Six small valves sit in a hollow rail on the front of a laboratory instrument. This part closes the rail on top, holds the valves and helps to fix the rail to the wall. Datum: wall face, middle of the rail, underside of this part.

- A band, 840 mm long over its ends and 104 mm deep, with 12 mm front corner radii, is welded underneath.
- Valves at ±76, ±228 and ±380 mm, 32 mm across, about 4 N each. Each bracket has two M3 nuts, 13 mm apart, 78 mm from the wall.
- M4 screws come through the wall at 0, ±152 and ±304 mm, 10 mm below datum. The band's ends take two more at that height.
- The rail's lower edge bears on the wall 31 mm below those screws.
- A hand presses down on the front edge with 100 N.
- Acid drips.
- 200 a year.

A hand on the front edge tips the rail about its lower edge: 100 N × 104 mm / 31 mm = 335 N of pull on the upper screws. The band's two end screws alone would take 168 N each, so this part adds five fixings between the valves.

They are tabs, 60 mm wide and 19 mm deep, bent down at the wall from the same 1 mm DC01 blank. Shared by seven screws, each pull is 48 N. Over the 10 mm up to the bend it spreads from the 8 mm nut to some 28 mm of the tab's width, which makes 103 MPa there, under the 140 MPa at which DC01 may yield. A press at one end is shared less evenly, and a tab may yield once it takes over 65 N, a fifth of the whole pull. That needs a trial.

Reliefs of 2 mm beside each tab let all five bend in one stroke. Each has a 5.4 mm hole for a pressed-in M4 nut. Twelve 3.4 mm holes take the valve screws. Outline and corner radii follow the band, so the weld can be ground flush before coating.

Left open, the reliefs would be ten gaps of 2 × 5 mm at the wall, through which acid could get into the rail. One flange along the whole wall would need none between the valves, but it would bar their way in from behind. So once the rail is screwed on, a bead of silicone sealant is laid along this part's whole edge at the wall and pressed into the gaps. It is a neutral-cure grade, as the common kind gives off acetic acid, which attacks the nuts' zinc. The bead must be cut, and laid anew, whenever the rail comes off.

The part in CadQuery (millimetres):

```python
"""Rail top. The wall's face is at y = 252 and the rail's front at y = 148; z = 0 is the underside."""

import cadquery as cq

STATIONS, PITCH = 6, 152
STATION_X = [PITCH * (k - (STATIONS - 1) / 2) for k in range(STATIONS)]
SKIN, BEND = 1, 1
WALL_Y = 252
CLEAR = {3: 3.4, 4: 4.5, 5: 5.5}  # clearance holes
CLINCH_HOLE = 5.4
RAIL_W, RAIL_H, RAIL_Y, RAIL_R, VALVE_Z = 840, 42, 148, 12, 379
RAIL_SCREW_UP = 10
TAB_W, TAB_H, TAB_RELIEF, TAB_X = 60, 19, 2, [x + PITCH / 2 for x in STATION_X[:-1]]
VALVE_SCREWS, VALVE_SCREW_Y = 13, 174

TAB_SCREWS = [(x, VALVE_Z + RAIL_SCREW_UP) for x in TAB_X]


def make_rail_bottom():
    return (
        cq.Workplane("XY", origin=(0, RAIL_Y, 0))
        .box(RAIL_W, WALL_Y - RAIL_Y, SKIN, centered=(True, False, False))
        .edges("|Z and <Y").fillet(RAIL_R)
        .edges("|Z and >Y").fillet(BEND + SKIN)
    )


VALVE_HOLES = [(x + s * VALVE_SCREWS / 2, VALVE_SCREW_Y) for x in STATION_X for s in (-1, 1)]
BRACKET_UP = RAIL_H / 2 - SKIN

root, inner = WALL_Y - 5, WALL_Y - SKIN
tab = (
    cq.Workplane("YZ")
    .moveTo(root, 0)
    .lineTo(inner - BEND, 0)
    .tangentArcPoint((inner, -BEND), relative=False)
    .lineTo(inner, -TAB_H)
    .lineTo(WALL_Y, -TAB_H)
    .lineTo(WALL_Y, -BEND)
    .tangentArcPoint((inner - BEND, SKIN), relative=False)
    .lineTo(root, SKIN)
    .close()
    .extrude(TAB_W / 2, both=True)
)
# bend reliefs, filled by the bead of sealant along the wall
relief = cq.Workplane("XY", origin=(0, root, 0)).box(
    TAB_W + 2 * TAB_RELIEF, 10, 10, centered=(True, False, True)
)

part = make_rail_bottom()
for x in TAB_X:  # tabs that spread a push on the rail along the wall
    part = part.cut(relief.translate((x, 0, 0))).union(tab.translate((x, 0, 0)))

clinch_holes = (
    cq.Workplane("XZ", origin=(0, WALL_Y, 0))
    .pushPoints([(x, z - VALVE_Z - BRACKET_UP) for x, z in TAB_SCREWS])
    .circle(CLINCH_HOLE / 2)
    .extrude(SKIN)
)
valve_holes = cq.Workplane("XY").pushPoints(VALVE_HOLES).circle(CLEAR[3] / 2).extrude(SKIN)

result = part.cut(clinch_holes).cut(valve_holes)
```
